Needed 8,000 times a year, this compound gear sits in the middle of a small gearmotor and turns at 1,600 rpm on a 3 mm brass sleeve, between thrust faces at -6.85 and +5.15 mm from the case's seam. Its neighbours turn on an axis 11.25 mm away: a 15-tooth gear (module 0.5, shift +0.2) from -8.15 to -4.4 mm drives it at half speed, and it drives a 30-tooth gear (shift -0.2) from 3.2 to 4.8 mm at half speed again. Between those two, a disc of 6.6 mm radius with face teeth spins from -4.4 to -1.65 mm; stall loads are 1.8 N on the first mesh and 3.7 N on the second.

The two meshes lie at opposite ends of the case, so the gear becomes a flat 30-tooth wheel with a long 15-tooth pinion. It is one acetal moulding, 11.7 mm long, with 0.3 mm of end play in all.

The wheel is 1.7 mm thick and stops at -5 mm, 0.6 mm under the spinning disc. The pinion runs 10 mm, up to the driven gear. Its teeth are shifted by +0.2 to avoid undercut, and the wheel's by -0.2, so the axes keep their standard distance.

Beside the disc nothing meshes, so a plain collar 8.8 mm across fills the tooth spaces there. It clears the disc by 0.25 mm.

A core pin this long needs draft. The bore narrows from 3.32 mm at both ends to 3.2 mm at its waist. The gear doesn't run quite true on the sleeve: the two meshes push it opposite ways at opposite ends, and it can tilt by 0.32 / 11.7, or 1.6°. Across the wheel's 1.7 mm that skews a tooth by 0.05 mm, within the 0.06 mm by which the teeth are thinned for backlash. The wheel's rim rises by 0.22 mm, which the 0.6 mm under the disc allows.

The model, in build123d:

```python
"""Second gear."""

from math import acos, cos, pi, radians, sin, tan
from build123d import *

UP = (Align.CENTER, Align.CENTER, Align.MIN)
PIN_DRAFT = 0.6
MODULE, PRESSURE, BACKLASH, RUN = 0.5, 20, 0.06, 0.2
SMALL_TEETH, LARGE_TEETH = 15, 30
SHIFT = 0.2
END_PLAY = 0.15
CROWN_ROOT = -2.85
SLEEVE_D = 3
SLEEVE_L = 12
SECOND_TOP = 5
GEAR_FACE = SECOND_TOP + END_PLAY
STUB_FACE = SLEEVE_L - GEAR_FACE
SECOND_WHEEL = (END_PLAY - STUB_FACE, -5)


def polar(r, angle):
    return r * cos(angle), r * sin(angle)


def gear_outline(teeth, shift=0):
    """Involute teeth, the first on +x."""
    alpha, pitch_r = radians(PRESSURE), MODULE * teeth / 2
    base, root, tip = pitch_r * cos(alpha), pitch_r + MODULE * (shift - 1.25), pitch_r + MODULE * (shift + (0.85 if teeth < 12 else 1))
    involute = lambda a: tan(a) - a
    half = lambda r: (MODULE * (pi / 2 + 2 * shift * tan(alpha)) - BACKLASH) / (2 * pitch_r) + involute(alpha) - involute(acos(min(base / r, 1)))
    radii, edges = (root, (max(root, base) + tip) / 2, tip), []
    for k in range(teeth):
        a, step = 2 * pi * k / teeth, 2 * pi / teeth
        rise, fall = [polar(r, a - half(r)) for r in radii], [polar(r, a + half(r)) for r in radii[::-1]]
        edges += [Edge.make_three_point_arc(*rise), Edge.make_line(rise[-1], fall[0]), Edge.make_three_point_arc(*fall), Edge.make_line(fall[-1], polar(root, a + step - half(root)))]
    return Face(Wire(edges))


def teeth_between(teeth, shift, low, high):
    extrude(Pos(0, 0, low) * gear_outline(teeth, shift), amount=high - low, dir=(0, 0, 1))


def post(d, low, high, at=(0, 0), draft=0, mode=Mode.ADD):
    """A round from low to high, d across at low; a positive draft narrows it upward."""
    with Locations((*at, low)):
        if draft:
            Cone(d / 2, d / 2 - (high - low) * tan(radians(draft)), high - low, align=UP, mode=mode)
        else:
            Cylinder(d / 2, high - low, align=UP, mode=mode)


with BuildPart() as gear:
    teeth_between(LARGE_TEETH, -SHIFT, *SECOND_WHEEL)
    teeth_between(SMALL_TEETH, SHIFT, SECOND_WHEEL[1], SECOND_TOP)
    post(MODULE * (SMALL_TEETH + 2.6), SECOND_WHEEL[1], CROWN_ROOT + 0.3, draft=PIN_DRAFT)
    with BuildSketch(Plane.XZ):  # the bore is drafted from both ends
        r, waist = (SLEEVE_D + RUN) / 2, (SECOND_WHEEL[0] + SECOND_TOP) / 2
        Polygon((0, SECOND_WHEEL[0]), (r + 0.06, SECOND_WHEEL[0]), (r, waist), (r + 0.06, SECOND_TOP), (0, SECOND_TOP), align=None)
    revolve(axis=Axis.Z, mode=Mode.SUBTRACT)

result = gear.part
```
